A robot's end covers are 3 mm ABS skins. At the end of each leg the skin has to be screwed to a steel plate above it, and no screw may show from outside.

- The leg is flat there, and upright.
- The skin's top edge ends 6 mm below the plate's underside, which is the datum for height.
- The plate is 3 mm thick. An M4 x 12 screw comes down through it, 7.5 mm inside the skin's inner face.
- The cover comes off for service several times a year, so the thread must last.
- Pull on each fixing: 100 N.
- Free space inward from the skin: 16 mm, up to a cable. Downward from the plate: 40 mm.
- Each robot has four such points, which makes 1,200 a year. Dry indoor use.

ABS won't hold a thread that is opened several times a year, so the thread goes into a small metal block bonded to the inside of the skin. Nothing shows outside.

The block is sawn from 6061 flat bar, 30 x 15 x 20 mm. The 15 mm thickness puts a central thread exactly 7.5 mm from the skin. Its top meets the plate directly, so tightening the screw doesn't load the plastic.

Of the 20 mm height, 14 mm lies against the skin. Over the 30 mm length that is 420 mm² of glue, and a pull of 100 N stresses it with 0.24 MPa.

The M4 thread is 13 mm deep. The screw passes the 3 mm plate and engages 9 mm, more than two diameters, without reaching the end. The hole is blind and leaves the underside closed.

The part in build123d (millimetres):

```python
"""Cover block."""

from build123d import *

BLOCK_L = 30
BLOCK_T = 15
BLOCK_H = 20
PITCH = {3: 0.5, 4: 0.7, 5: 0.8, 6: 1, 8: 1.25}
TAP_DRILL = {3: 2.5, 4: 3.3, 5: 4.2, 6: 5, 8: 6.8}
HIGH = (Align.CENTER, Align.CENTER, Align.MAX)
CUT = Mode.SUBTRACT


def bored(places, d, depth):
    """Holes from each place along its -z."""
    with Locations(*places):
        Cylinder(d / 2, depth, align=HIGH, mode=CUT)


def tapped(places, d, depth):
    """Blind threads; the drill goes three pitches further."""
    bored(places, d, depth)
    bored(places, TAP_DRILL[d], depth + 3 * PITCH[d])


with BuildPart() as block:
    Box(BLOCK_L, BLOCK_T, BLOCK_H, align=HIGH)
    tapped([Pos()], 4, 13)

result = block.part
```
